This bracket carries the pivot of a robot's sprung wheel arm. It hangs under a steel base plate; the datum is the middle of that mounting face.

1. Four M5 countersunk screws come down through the plate, at ±7 mm across and ±12 mm along.
2. The pivot pin runs across, 62 mm below the face. It is 12 g6, with 50.4 mm between its head and its clip, and must not turn.
3. Between the bracket's sides swings a block with flanged bushes, 33.0 mm over the flanges. It wants 0.3 mm of side play. The arm above it is 30 mm wide.
4. Worst load: a tilting moment of 42 N m about the fore-and-aft axis.
5. Nothing may hang more than 82 mm below the face.
6. The same bracket serves left and right: 4,000 a year, in a place that gets wet from the floor.

A channel does all this with one constant section, so I extrude it in 6063-T6 and saw it into 38 mm lengths. It is 50 mm wide, to suit the pin's grip, and 74 mm tall.

Extrusion can't hold 0.3 mm of play. Each 7.5 mm cheek therefore carries a raised pad, 24 mm tall, round the pin. The pads are milled, both from one zero, to 33.3 mm apart. Above them the cheeks stand 35 mm apart and clear the arm by 2.5 mm a side.

The pin's grip leaves only 50.4 - 50 = 0.4 mm over the width, and the open mouth of an extruded channel can stray by more. So the cheeks' outsides are milled too, round the pin, to 50.2 mm at most over both; otherwise the clip may not reach its groove.

The moment puts 42,000/41.7 = 1.0 kN on each cheek, or 1,000/(12 × 8.35) = 10 MPa under the pin. Both seats are reamed in line, with a small lead-in for the pin.

The web is 10 mm thick, which gives the M5 screws two diameters of thread. An M4 hole runs from the rear edge of one cheek to the pin, for a set screw that keeps it from turning.

The model, in OpenSCAD:

```openscad
// Pivot fork. Its pads are milled, so that the bushes' flanges have 0.3 of play between them. The pin slides into its seats of 12 H7, and a set screw keeps it from turning.

$fn = 96;
eps = 0.01;

BASE_Z = 102;  // the mounting face's height above the floor; PIVOT_Z is the pin's
PIVOT_Z = 40;
PIVOT_PLAY = 0.3;
PIVOT_SCREWS = [for (y = [-12, 12], x = [-7, 7]) [x, y]];
PIN_D = 12;
BLOCK_W = 31;
BUSH_FLANGE = 1;
FORK_W = 50;
FORK_L = 38;
FORK_H = 74;
FORK_WEB = 10;
FORK_CHEEK = 7.5;
FORK_PAD = 24;
FORK_GAP = BLOCK_W + 2 * BUSH_FLANGE + PIVOT_PLAY;

// Corners of a figure that is symmetric about x = 0, from those of its right half.
function mirrored(half) =
    concat(half, [for (k = [len(half) - 1 : -1 : 0]) [-half[k][0], half[k][1]]]);

module bore_through(spots, d, z0 = -1, z1 = 6) {
    for (p = spots)
        translate([p[0], p[1], z0 - eps])
            cylinder(d = d, h = z1 - z0 + 2 * eps);
}

LEAD_IN = 0.4;
FORK_DROP = BASE_Z - PIVOT_Z;

// Along x, with a lead-in at both ends.
module cross_bore(d, length, drop) {
    r = d / 2;
    half = length / 2;
    translate([0, 0, -drop])
        rotate([0, 90, 0])
            rotate_extrude()
                polygon([
                    [0, -half - eps],
                    [r + LEAD_IN + eps, -half - eps],
                    [r, LEAD_IN - half],
                    [r, half - LEAD_IN],
                    [r + LEAD_IN + eps, half + eps],
                    [0, half + eps]
                ]);
}

// A channel with a raised pad inside each cheek, so far apart, and a lead-in at its mouth.
module fork_section(gap) {
    inside = FORK_W / 2 - FORK_CHEEK;
    pad = gap / 2;
    rise = inside - pad;
    polygon(mirrored([
        [FORK_W / 2, 0],
        [FORK_W / 2, -FORK_H],
        [inside, -FORK_H],
        [pad, rise - FORK_H],
        [pad, FORK_PAD - rise - FORK_H],
        [inside, FORK_PAD - FORK_H],
        [inside, -FORK_WEB - 3],
        [inside - 3, -FORK_WEB]
    ]));
}

PIN_SCREW_X = (FORK_W + FORK_GAP) / 4;

module fork() {
    difference() {
        rotate([90, 0, 0])
            linear_extrude(height = FORK_L, center = true)
                fork_section(FORK_GAP);
        cross_bore(PIN_D, FORK_W, FORK_DROP);
        bore_through(PIVOT_SCREWS, 5, -FORK_WEB, 0);
        translate([-PIN_SCREW_X, 0, -FORK_DROP])
            rotate([-90, 0, 0])
                cylinder(d = 4, h = FORK_L / 2 + eps);
    }
}

fork();
```
